Inside a delivery robot, a 19 kg battery slides in from the rear between two sheet-metal walls. Screw ends stand out of the walls and could cut its plastic case. A guard on each wall must prevent that.

Datum: x rearward from the wheel axle, y from the centreline, z from the floor.

- The walls' inner faces are at y = ±111, the battery's sides at ±104. It fills x = 34 to 296 and z = 134 to 296.
- Screw ends reach in to y = ±106.6 at x = 112, z = 142 and 162.
- The battery door's pivot screws reach in to y = ±107 at x = 294, z = 137. The walls end at x = 302.
- The walls have an opening up to x = 35, and one wall has cable ties near x = 138 at z = 160 and 235.
- Behind x = 240 and above z = 246, one side of the battery is cut away.
- Sideways load: 40 N.
- The battery must still slide freely by hand.
- Quantity: 300 a year.

There are 7 mm between wall and battery. A 6 mm plate fills all but 1 mm, so the battery slides freely yet stops at y = 105, short of the screw ends.

Length matters as well, because the battery can turn slightly between two guards. With 2 mm of play in all over the 146 mm from x = 150 to the battery's rear end, its side swings out by another 2/146 × 38 = 0.5 mm at the screws, if the guard begins at x = 150. That leaves 1.1 mm.

The strip therefore runs from x = 150 to 300, behind the cable ties. It is 20 mm high and centred at z = 200, where both sides of the battery are whole.

Its rear end is set by the door's pivot screws. The battery passes their ends at x = 294 on the way in, and 107 - 104 = 3 mm on each side is too little for a hand to keep. A strip that ended at x = 290 would guide the battery only after it had passed them. At x = 300 the strip meets it 6 mm before them and stops its side at y = 105, which leaves 2 mm. That makes the strip 150 mm long, and it ends 2 mm short of the wall's edge.

It is routed from ABS sheet, which is kind to the battery's case. A laser would melt and char the edge and give off poisonous fumes. The corners have a 4 mm radius. It has no holes: it is bonded to the wall, so no further screw faces the battery.

The part in OpenSCAD (millimetres):

```openscad
// Battery cheek, the guard on one wall. Here x points up, y runs along the robot and z points from the wall to the battery.
// The origin is the middle of the bonded face: x = 225, y = 111 or -111, z = 200 from the robot's datum.

$fn = 96;

cheek_xs = [150, 300];  // from behind the cable ties to past the door's pivot screws
cheek_w = 20;
cheek_t = 6;
corner_r = 4;

module panel(size, radius) {
    offset(r = radius)
        square([size.x - 2 * radius, size.y - 2 * radius], center = true);
}

linear_extrude(height = cheek_t)
    panel([cheek_w, cheek_xs[1] - cheek_xs[0]], corner_r);
```
